The green bonnet of a toy desert buggy, seen from above by every buyer. Datum: mid-wheelbase on the floor; x back, z up, mm.

- It stands on a flat deck at z 73.6. Screws of 2 mm come up through the deck at x -35.5, y ±10, and at x -58, y 0, and reach z 78.4. The first two also hold the car's nose together.
- It lies between two black rails. Their inner faces are at y ±19.3 (x -64.6), ±22.8 (x -54.5), ±26.1 (x -45) and ±29.4 (x -25); their centres are at z 75 to 78.
- The dashboard starts at x -25.8, the bumper's joint is at x -78.
- A mock air filter, 0.9 high, stands on the deck at x -50.
- A child may lift the 250 g car by it: 2.5 N.
- 100,000 a year.

This is a show surface with three fixing points, so it becomes one arched shell in green ABS, moulded with the colour in the plastic. It is 1.4 mm thick, measured upright at the crown.

The plan follows the rails with a gap of about 0.3 to 1 mm, least towards the dashboard, narrowing from 57.6 mm at the dashboard towards the nose. The crown rises to z 82.8 near x -57, which clears the air filter and leaves depth for the screws. The sides arch down beside the rails and stop there, without walls to the deck, so the part draws straight up and down.

Three bosses, 4 mm at the foot and widening upwards, stand on the deck and carry the shell. Their 1.6 mm holes give each screw 4.8 mm of thread. That is ample for 2.5 N, and no screw shows on the green side. The gate goes on the rear edge, which faces the dashboard.

The part in CadQuery (millimetres):

```python
"""Hood."""

import math
import cadquery as cq

SKIN = 1.2
DRAFT, FINE_DRAFT = 1, 0.6  # outer walls; ribs, bores and pockets
PILOT = 1.6
BOSS_D = 4.2
NOSE_SCREWS = [(-35.5, -10), (-35.5, 10)]
CAGE_PLAN = [(-78, 15), (-54.5, 25), (-45, 28), (-25, 30.7), (39, 30.7), (55, 26.8), (80, 19.6)]
DECK_Z = 73
HOOD_PLAN = [(-26.5, 28.8), (-36, 27.2), (-45.5, 25.2), (-55, 22), (-65, 18.2), (-75, 13.4)]
HOOD_CROWN = [(-74.6, 67.5), (-73.4, 72.4), (-71.7, 76.6), (-67.2, 81), (-57, 82.8), (-43, 81.7), (-24, 79)]
HOOD_EDGE = [(-74.6, 62), (-70.4, 72.8), (-64, 77), (-55, 79), (-44, 78.4), (-34, 77.3), (-24, 76.2)]
HOOD_T, HOOD_CHIN, HOOD_SCREW = 1.4, 72, (-58, 0)


def tan(degrees):
    return math.tan(math.radians(degrees))


def between(points, x):
    """The height of a polyline at x; its end pieces run on."""
    (x0, y0), (x1, y1) = next(((a, b) for a, b in zip(points, points[1:]) if x <= b[0]), points[-2:])
    return y0 + (y1 - y0) * (x - x0) / (x1 - x0)


DECK_TOP = DECK_Z + SKIN / 2


def post(x, y, d, length, draft):
    """A round boss or hole up from the deck; with draft it narrows along its way."""
    return cq.Solid.makeCone(d / 2, d / 2 - length * tan(draft), length, cq.Vector(x, y, DECK_TOP))


def pilot(x, y, depth, d=PILOT):
    """The cored hole for a tapping screw."""
    return post(x, y, d, depth, FINE_DRAFT)


def hood_crown(drop=0):
    """All that lies under the hood's top, or under a copy that is set down and back."""
    crown, edges = (cq.Edge.makeSpline([cq.Vector(x, 0, z) for x, z in line]) for line in (HOOD_CROWN, HOOD_EDGE))
    edges = [(p.x, p.z) for p in edges.positions([k / 40 for k in range(41)])]
    sections = []
    for top in crown.positions([k / 15 for k in range(16)]):
        wide = between(CAGE_PLAN, top.x) + 0.5
        fall = 1.35 * (top.z - between(edges, top.x)) + 0.6
        arch = [
            top + cq.Vector(0, wide * f, -fall * drop_f)
            for f, drop_f in ((-1, 1), (-0.7, 0.3), (0, 0), (0.7, 0.3), (1, 1))
        ]
        skirt = [arch[-1], cq.Vector(top.x, wide + 3, 50), cq.Vector(top.x, -wide - 3, 50), arch[0]]
        sections.append(
            cq.Wire.assembleEdges(
                [
                    cq.Edge.makeSpline(arch, parameters=[0, 0.17, 0.5, 0.83, 1]),
                    *(cq.Edge.makeLine(a, b) for a, b in zip(skirt, skirt[1:])),
                ]
            )
        )
    return cq.Solid.makeLoft(sections).translate(cq.Vector(drop / 2, 0, -drop))


def make_hood():
    hood = (
        cq.Workplane("XY", origin=(0, 0, HOOD_CHIN))
        .spline(HOOD_PLAN)
        .lineTo(HOOD_PLAN[-1][0], -HOOD_PLAN[-1][1])
        .spline([(x, -y) for x, y in reversed(HOOD_PLAN)])
        .close()
        .extrude(20)
        .intersect(hood_crown())
        .cut(hood_crown(HOOD_T))
    )
    boss_top = hood_crown(HOOD_T / 2)
    for x, y in (*NOSE_SCREWS, HOOD_SCREW):
        boss = cq.Workplane(obj=post(x, y, BOSS_D - 0.2, 10, -DRAFT))
        hood = hood.union(boss.intersect(boss_top))
    for x, y in NOSE_SCREWS:
        hood = hood.cut(pilot(x, y, 5.35))
    return hood.cut(pilot(*HOOD_SCREW, 7.6))


result = make_hood()
```
